Main body of a dry scroll vacuum pump, 3,000 a year. Millimetres aft of the front joint face; angles anticlockwise from the right, seen from the front.
- Fixed scroll, 0: O-ring 164x2.5; on Ø180 five M6 from 87°, 5 mm dowels at 51° and 267°.
- Orbiting plate Ø150, orbit radius 2.
- Bellows flange, 115: pilot Ø74, O-ring 100x2.5; on Ø83 six M5 from 0°, 4 mm pin at 90°.
- Bearings 62x17, 69 and 114, with a 28 mm spacer between their outer rings; retainer Ø94. Thrust 880 N forward, 1,200 N aft; radial load turns with the shaft; up to 70 °C.
- Stator Ø135.1, 159 to 184; M6 set screw below, 171.5; 10 mm lead sleeve below, 208.
- Rear cover, 249: spigot Ø135.4; three M5 from 90° on Ø147.
- Inlet M26x1.5, 52.5 aft, 47 left, 93 above the axis; M8 eye, 102 aft, 98 above, lifts 19 kg.
- Base, 76 below: M6 at 35.5 and 210.5, 69 each side.
- Rating plate 50x58 on the left, 51 aft, 12 below the axis.
- Gas-tight ahead of 115; fan air cools the outside.

The body must hold bearings and stator on one axis and keep air out of the gas room. It is gravity die cast in A356, with 1.5 mm of stock on machined faces, and its pores are sealed with resin.

A bulkhead carries the bellows flange. A hollow nose runs forward from it, inside the bellows, to reach the front bearing. The flange screws pass the bulkhead inside the O-ring, so their holes do not open into the gas.

Loose outer rings would creep under a load that turns, so the bore is 61.95 mm for 62 mm rings. Aluminium uses up that fit after 0.05 / (62 x 9.5e-6) = 85 K, at about 105 °C. A 4 mm lip in front takes the forward thrust. The rear boss ends at 130.9 mm, so the rings stand 0.1 mm proud and the retainer clamps them. Each bearing of a matched pair may be 0.25 mm narrow, though, which could sink the rings by 2 x 0.25 - 0.1 = 0.4 mm. A shim ring, 50 x 62 mm and picked to bring the row to 62 mm, must therefore go between the rear outer ring and the retainer.

Bearing bore and stator seat both open aft and are turned in one chucking. Lengthwise fins, 20 mm apart, follow the fan's air.

The part in CadQuery (millimetres):

```python
"""Housing."""

import cadquery as cq
from math import cos, hypot, radians, sin, sqrt, tan

AXIS_Z = 145
REAR_Y = 260
CORE = {3: 2.5, 4: 3.3, 5: 4.2, 6: 5, 8: 6.8}  # tap drills
RUN_OUT = 3  # a tapped hole is drilled this much deeper than its thread
STOCK = 1.5  # on cast faces that are machined
FLANGE_R = 96
BOLT_R = 90
BOLT_START = 87
DOWEL_ANGLES = (51, 267)
DOWEL_D = 5
DOWEL_DEEP = 12
DOWEL_FIT = 0.02
PLATE_Y = 10
FINE_PITCH = 1.5
SMALL_DEEP = 1.5
SMALL_W = 2.6
PORT_H = 19
PORT_THREAD = 26
PORT_L = 14
PORT_HOLE = 19
INLET_X = -47
INLET_Y = REAR_Y - 207.5
INLET_Z = 257
INLET_FACE = INLET_Z - AXIS_Z - PORT_H
MAIN = (25, 62, 17)
NOSE_Y = 65
MAIN_Y = 69
SPACER_L = 28
BULKHEAD_Y = 115
MAIN_BORE = MAIN[1] - 0.05
NIP = 0.1
RING_LAND = 54
MAIN2_Y = MAIN_Y + MAIN[2] + SPACER_L
RETAINER_Y, MOTOR_Y = MAIN2_Y + MAIN[2], MAIN2_Y + MAIN[2] + SPACER_L
BOSS_Y = RETAINER_Y - NIP
STACK_L = 25
STATOR_D = 135
PILOT_D = 74
PILOT_L = 15
PAD_R = 60
WELD_LIP = (117, 113, 1.5)
REAR_RING = (WELD_LIP[0], PILOT_D + 0.1, 8, 41.5)
TIMING_D = 4
HOUSING_L, LEAD_IN_D, LEAD_IN_Y, CHAMBER_R = 249, 136, MOTOR_Y + STACK_L + 6, 80
FLARE = [(0, -STOCK), (FLANGE_R, -STOCK), (FLANGE_R, 13, 30), (87, 52, 150), (83.8, 95), (0, 95)]
BARREL = [(0, -STOCK), (88, -STOCK), (81, 188, 60), (77, 208, 60), (76.4, HOUSING_L + STOCK), (0, HOUSING_L + STOCK)]
FIN_L, FIN_TIP_R, FIN_T, FIN_BLEND, SIDE_FINS, TOP_FINS = 247, (97, 89), 3.4, 2, range(-30, 71, 20), range(-40, 41, 20)
PLINTH_X, PLINTH_Z, PLINTH_L, RATING_Y, RATING_FINS = 76, -75, 221, (24, 78), (-30, -10, 10)
RATING, RATING_R, RATING_TILT = (50, 58), 90, 7.5  # the rating plate lies on a pad, curved about an axis that leans with the barrel
RATING_PLACE = (
    cq.Location((-1, sum(RATING_Y) / 2, 0))
    * cq.Location((0, 0, 0), (0, 0, 1), -RATING_TILT)
    * cq.Location((0, 0, 0), (0, 1, 0), -97.5)
    * cq.Location((0, -RATING_R * tan(radians(RATING_TILT)), RATING_R))
)
EYE_Y = 102
EYE_FACE = 98
CABLE_Y = 208
LID_BOLT_R = 73.5
LID_TAP = 11.5
SET_SCREW, CABLE_HOLE = (0, MOTOR_Y + STACK_L / 2, -81), 9.5  # the screw locks the stator when the housing is hot
MOUNTS = [(x, y) for x in (-69, 69) for y in (35.5, 210.5)]
DECK_Z = 69


def polar(r, angle):
    return r * cos(radians(angle)), r * sin(radians(angle))


def ring_of(r, count, start=0):
    return [polar(r, start + 360 * i / count) for i in range(count)]


def slope(angle):
    return tan(radians(angle))


def outline(points):
    """A sketch from corners (x, y) or (x, y, radius)."""
    sketch = cq.Sketch().face(cq.Wire.makePolygon([cq.Vector(p[0], p[1], 0) for p in points], close=True))
    for x, y, r in (p for p in points if len(p) > 2):
        sketch = sketch.reset().vertices(cq.NearestToPointSelector((x, y, 0))).fillet(r)
    return sketch.reset()


def spin(points, plane="XY"):
    """Revolves a profile of (radius, length) about the plane's upright axis."""
    return cq.Workplane(plane).placeSketch(outline(points)).revolve(360, (0, 0, 0), (0, 1, 0))


def boss(at, along, d, length, draft):
    """A round boss that is d across at its face and grows toward its root."""
    return cq.Solid.makeCone(d / 2, d / 2 + length * slope(draft), length, cq.Vector(*at), cq.Vector(*along))


def holes(places, along, *steps, point=False):
    """Round cutters with steps of (diameter, depth), from the mouth down."""
    profile, top = [(0, 0)], 0
    for d, depth in steps:
        profile += [(d / 2, top), (d / 2, depth)]
        top = depth
    profile.append((0, top + point * d / 2 * slope(20)))
    tool = cq.Workplane("XZ").polyline(profile).close().revolve(360, (0, 0, 0), (0, 1, 0)).val()
    return cq.Compound.makeCompound([tool.moved(cq.Plane(p, (1, 0, 0), along).location) for p in places])


def tapped(places, along, d, depth):
    return holes(places, along, (d, depth), (CORE[d], depth + RUN_OUT), point=True)


def at_z(places, z):
    return [(x, y, z) for x, y in places]


def at_y(places, y):
    return [(x, y, z) for x, z in places]


def oblong(w, h, r):
    return cq.Sketch().rect(w, h).vertices().fillet(r).reset()


UP, DOWN, AFT, FORE = (0, 0, 1), (0, 0, -1), (0, 1, 0), (0, -1, 0)
SCROLL_BOLTS, DOWELS = ring_of(BOLT_R, 5, BOLT_START), [polar(BOLT_R, a) for a in DOWEL_ANGLES]
REAR_BOLTS = ring_of(REAR_RING[3], 6)
REAR_PIN = polar(REAR_RING[3], 90)
LID_BOLTS = ring_of(LID_BOLT_R, 3, 90)
UNDERSIDE = cq.Plane((0, 0, 0), (0, 0, -1), (1, 0, 0))  # puts the seam of a revolved skin below, clear of the fins


def fin(offset, corner, broken=False):
    """A drafted cooling fin that points to +x, offset from the axis along z."""
    front, rear = (sqrt(r * r - offset * offset) for r in FIN_TIP_R)
    root = FIN_T / 2 + 32 * slope(2.5)
    section = [(front, -FIN_T / 2), (front, FIN_T / 2), (front - 32, root), (front - 32, -root)]
    face = cq.Face.makeFromWires(cq.Wire.makePolygon([cq.Vector(x, 0, z) for x, z in section], close=True))
    part = cq.Workplane(obj=cq.Solid.extrudeLinear(face, cq.Vector(rear - front, FIN_L, 0)))
    part = part.edges(">Y").edges(">X").fillet(corner)
    part = part.edges().filter(lambda e: e.Length() > FIN_L / 2).edges(">X").fillet(1.5)
    if broken:  # room for the rating plate
        gap = [(50, RATING_Y[0] + 16), (50, RATING_Y[1] - 16), (100, RATING_Y[1] + 7), (100, RATING_Y[0] - 7)]
        part = part.cut(cq.Workplane("XY", origin=(0, 0, -5)).polyline(gap).close().extrude(10))
    return part.translate((0, 0, offset))


def is_fin_root(edge):
    """Long edges between the fins and the barrel, well below the fin tips."""
    c = edge.Center()
    tip = FIN_TIP_R[0] - (FIN_TIP_R[0] - FIN_TIP_R[1]) * c.y / FIN_L
    return edge.BoundingBox().ylen > 8 and c.z > -50 and hypot(c.x, c.z) < tip - 7


FRONT_ROOM = [(CHAMBER_R - 1, -STOCK), (CHAMBER_R - 1.5, 20, 30), (75.5, 55, 30), (73.5, BULKHEAD_Y + 1, 5), (61, BULKHEAD_Y + 1),
              (58.5, BULKHEAD_Y - STOCK), (PILOT_D / 2 + STOCK, BULKHEAD_Y - STOCK), (PILOT_D / 2 + 1.3, 108), (36, 100), (34.8, NOSE_Y, 2),  # the nose leads the bellows' flange onto its pilot
              (25, NOSE_Y), (25, NOSE_Y + 2), (0, NOSE_Y + 2), (0, -STOCK)]
REAR_ROOM = [(66.3, HOUSING_L + STOCK), (64, 126, 4), (52, 126, 3), (50, BOSS_Y + STOCK, 1.5), (29.3, BOSS_Y + STOCK), (27.7, MAIN_Y + STOCK, 1),
             (25, MAIN_Y + STOCK), (25, NOSE_Y + 2), (0, NOSE_Y + 2), (0, HOUSING_L + STOCK)]
HOUSING_BORE = [(RING_LAND / 2, NOSE_Y - 1), (RING_LAND / 2, MAIN_Y), (MAIN_BORE / 2, MAIN_Y), (MAIN_BORE / 2, BOSS_Y - 1), (MAIN_BORE / 2 + 0.5, BOSS_Y),
                (53, BOSS_Y), (53, MOTOR_Y), (STATOR_D / 2, MOTOR_Y), (STATOR_D / 2, LEAD_IN_Y), (LEAD_IN_D / 2, LEAD_IN_Y + 2), (LEAD_IN_D / 2, HOUSING_L)]


def rating_pad():
    pad = cq.Solid.makeCylinder(RATING_R, 80, cq.Vector(0, -40, -RATING_R), cq.Vector(*AFT)).moved(RATING_PLACE)
    edge = (
        cq.Workplane("YZ", origin=(-96, sum(RATING_Y) / 2, -12))
        .placeSketch(oblong(RATING_Y[1] - RATING_Y[0] + 1, RATING[1] + 2, 2))
        .extrude(26, taper=-2)
    )
    return cq.Workplane(obj=pad).intersect(edge)


def housing_casting():
    side = outline([(-STOCK, PLINTH_Z), (PLINTH_L, PLINTH_Z), (PLINTH_L + 4, -50, 30), (PLINTH_L + 17, -30), (-STOCK, -30)])
    plinth = cq.Workplane("YZ", origin=(-PLINTH_X, 0, 0)).placeSketch(side).extrude(2 * PLINTH_X)
    for x in (-60, 60):  # cored from below
        plinth = plinth.cut(cq.Workplane("XY", origin=(x, 127, PLINTH_Z)).placeSketch(oblong(20, 152, 4)).extrude(15, taper=3))

    right = [fin(z, 3) for z in SIDE_FINS]
    left = [fin(-z, 3, z in RATING_FINS).rotate((0, 0, 0), (0, 1, 0), 180) for z in SIDE_FINS]
    top = [fin(x, 5).rotate((0, 0, 0), (0, 1, 0), -90) for x in TOP_FINS]
    barrel = spin(BARREL, UNDERSIDE).union(cq.Workplane().newObject([f.val() for f in [*right[:-1], *left[:-1], *top]]))
    barrel = barrel.edges().filter(is_fin_root).fillet(FIN_BLEND)

    part = spin(FLARE, UNDERSIDE).union(plinth).union(rating_pad())
    for side in (1, -1):
        part = part.union(
            cq.Workplane("XY", origin=(side * (26 + TOP_FINS[-1]) / 2, (150 + FIN_L) / 2, 58))
            .box(TOP_FINS[-1] - 26, FIN_L - 150, SIDE_FINS[-1] - 58, centered=(True, True, False))
        )
    part = (
        part.union(boss((INLET_X, INLET_Y, INLET_FACE + STOCK), DOWN, 41, 50, 2))
        .union(boss((0, EYE_Y, EYE_FACE + STOCK), DOWN, 20, 18, 3))
        .union(boss((0, INLET_Y, EYE_FACE), DOWN, 10, 14, 3))
    )
    for x, z in LID_BOLTS:
        part = part.union(boss((x, HOUSING_L + STOCK, z), FORE, 12, 32, 2))
    for x, y in MOUNTS:
        part = part.union(boss((x, y, DECK_Z - AXIS_Z - STOCK), UP, 13, 4, 3))
    return (
        part.union(cq.Workplane().newObject([barrel.val(), right[-1].val(), left[-1].val()]))
        .cut(spin(FRONT_ROOM))
        .cut(spin(REAR_ROOM))
        .cut(boss((INLET_X, INLET_Y, 40), UP, 18, 56, 1.5))
    )


def port(at, along):
    """M26 x 1.5 with an O-ring seat, for a port flange"""
    return holes([at], along, (PORT_THREAD + 2 * SMALL_W, SMALL_DEEP), (PORT_THREAD, PORT_L + 1), (PORT_THREAD - FINE_PITCH, PORT_HOLE))


result = (
    housing_casting()
    .cut(holes([(0, 0, 0)], FORE, (220, STOCK)))
    .cut(holes([(0, HOUSING_L, 0)], AFT, (2 * FLANGE_R, STOCK)))
    .cut(spin([(0, HOUSING_BORE[0][1]), *HOUSING_BORE, (0, HOUSING_L)]))
    .cut(holes([(0, 0, 0)], AFT, (2 * CHAMBER_R, PLATE_Y + 2)))
    .cut(cq.Workplane("XZ", origin=(0, BULKHEAD_Y, 0)).circle(PAD_R).circle(PILOT_D / 2).extrude(PILOT_L))  # seat and pilot of the bellows
    .cut(holes(at_y(REAR_BOLTS, BULKHEAD_Y), AFT, (5.5, 20)))
    .cut(holes(at_y([REAR_PIN], BULKHEAD_Y), AFT, (TIMING_D - DOWEL_FIT, 20)))
    .cut(tapped(at_y(SCROLL_BOLTS, 0), AFT, 6, 12))
    .cut(holes(at_y(DOWELS, 0), AFT, (DOWEL_D - DOWEL_FIT, DOWEL_DEEP + 1.5), point=True))
    .cut(tapped(at_y(LID_BOLTS, HOUSING_L), FORE, 5, LID_TAP))
    .cut(holes([(INLET_X, INLET_Y, INLET_FACE)], UP, (44, STOCK)))
    .cut(port((INLET_X, INLET_Y, INLET_FACE), DOWN))
    .cut(holes([(0, EYE_Y, EYE_FACE)], UP, (24, STOCK)))
    .cut(tapped([(0, EYE_Y, EYE_FACE)], DOWN, 8, 15))
    .cut(holes(at_z(MOUNTS, DECK_Z - AXIS_Z), DOWN, (16, STOCK)))
    .cut(tapped(at_z(MOUNTS, DECK_Z - AXIS_Z), UP, 6, 14))
    .cut(holes([(0, CABLE_Y, -80)], UP, (CABLE_HOLE, 16)))  # motor leads
    .cut(holes([(SET_SCREW[0], SET_SCREW[1], SET_SCREW[2] - 1)], UP, (6, 16)))
)
```
